A rotary encoder rides on the tail of a motor shaft. Its body must not turn with the shaft, yet has to follow as the shaft grows lengthwise with heat. Datum: the encoder's front face.

- Encoder: body 56 mm across, four M3 threads on a 34 mm circle at 45°, a 14 mm shaft in the middle.
- Fixed points: two posts with M3 threads, on opposite sides, 60 mm from the axis. Their faces look rearward and lie 8.6 mm behind the datum, beside the encoder's body.
- Axial growth up to 0.25 mm. The force on the encoder's own bearings should stay below 10 N.
- Against turning it must be stiff, since any give is read as a position error.
- The body must be adjustable by at least 3° each way when its zero is set.
- Up to 110 °C; 6,000 a year.

Soft along the axis and stiff round it: that is a thin, wide strip. I stamp the support from 0.4 mm hard 301 strip as one plate with two wings, each 22 mm wide.

The middle is a 52 mm ring with a 22 mm bore that clears the encoder's shaft. The wings step 9 mm rearward, 2.5 mm outside the encoder's body, and then run out to the posts. About 27 mm of each wing is free to bend. Two such wings give 2 x 12EI/L³, roughly 28 N/mm, so 0.25 mm of growth costs about 7 N. The bending stress is near 80 MPa, low for spring strip.

Against turning, the wings are loaded across their 22 mm width and hardly yield. Their screw holes are slots that allow 4 mm each way at a radius of 60 mm, or 3.8° for setting the zero.

The part in FreeCAD (millimetres):

```python
"""Torque support. A spring plate on the encoder's face; two long cranked wings take up axial growth, and their slots let its zero be set."""

import FreeCAD as App
import Part
from FreeCAD import Vector
from math import cos, radians, sin, sqrt

CLEARANCE = {3: 3.4, 4: 4.5, 5: 5.5, 8: 9, 10: 11}
ENCODER_CIRCLE = 34
SUPPORT_T, SUPPORT_BEND, SUPPORT_W, SUPPORT_D, SUPPORT_BORE = 0.4, 2.4, 22, 52, 22
SUPPORT_KNEE, SUPPORT_STEP, SUPPORT_TIP, SUPPORT_SLOT = 30.5, 9, 66, 8
POST_R = 60


def polar(r, angle):
    return (r * cos(radians(angle)), r * sin(radians(angle)))


DIAGONALS = (45, 135, 225, 315)
ENCODER_SCREWS = [polar(ENCODER_CIRCLE / 2, a) for a in DIAGONALS]
POSTS = [(POST_R, 0), (-POST_R, 0)]


def figure(points, y=0):
    """A polygon of x, z points at y; a third number rounds that square corner."""
    corners = [Vector(p[0], y, p[1]) for p in points]
    ends, arcs = [], []
    for i, p in enumerate(points):
        corner = corners[i]
        if len(p) == 2:
            ends.append((corner, corner))
            arcs.append(None)
            continue
        radius = p[2]
        back = (corners[i - 1] - corner).normalize()
        ahead = (corners[(i + 1) % len(corners)] - corner).normalize()
        start, end = corner + back * radius, corner + ahead * radius
        middle = corner + (back + ahead) * (radius * (1 - sqrt(0.5)))
        ends.append((start, end))
        arcs.append(Part.Arc(start, middle, end).toShape())
    edges = []
    for i, arc in enumerate(arcs):
        if arc:
            edges.append(arc)
        edges.append(Part.LineSegment(ends[i][1], ends[(i + 1) % len(ends)][0]).toShape())
    return Part.Face(Part.Wire(edges))


def slot(x, y, z, length, width):
    """A slot along Y; the length is between the centres of its ends."""
    r, h = width / 2, length / 2
    a, b = Vector(x + r, y - h, z), Vector(x + r, y + h, z)
    c, d = Vector(x - r, y + h, z), Vector(x - r, y - h, z)
    return Part.Face(Part.Wire([
        Part.LineSegment(a, b).toShape(),
        Part.Arc(b, Vector(x, y + h + r, z), c).toShape(),
        Part.LineSegment(c, d).toShape(),
        Part.Arc(d, Vector(x, y - h - r, z), a).toShape(),
    ]))


t, inner, outer = SUPPORT_T, SUPPORT_BEND, SUPPORT_BEND + SUPPORT_T
root, low = SUPPORT_D / 2 - 5, -SUPPORT_STEP
wing = [(root, 0), (SUPPORT_KNEE, 0, inner), (SUPPORT_KNEE, low, outer), (SUPPORT_TIP, low), (SUPPORT_TIP, low + t),
        (SUPPORT_KNEE + t, low + t, inner), (SUPPORT_KNEE + t, t, outer), (root, t)]

right = figure(wing, -SUPPORT_W / 2).extrude(Vector(0, SUPPORT_W, 0))
tip_corners = [e for e in right.Edges
               if e.CenterOfMass.x > SUPPORT_TIP - 0.001 and e.Length < SUPPORT_W / 2]
right = right.makeFillet(3, tip_corners)
right = right.cut(slot(*POSTS[0], low, SUPPORT_SLOT, CLEARANCE[3]).extrude(Vector(0, 0, t)))
left = right.mirror(Vector(0, 0, 0), Vector(1, 0, 0))

plate = Part.makeCylinder(SUPPORT_D / 2, t)
plate = plate.cut(Part.makeCylinder(SUPPORT_BORE / 2, t + 2, Vector(0, 0, -1)))
for x, y in ENCODER_SCREWS:
    plate = plate.cut(Part.makeCylinder(CLEARANCE[3] / 2, t + 2, Vector(x, y, -1)))

support = plate.fuse([right, left]).removeSplitter()

result = support
Part.show(result)
```
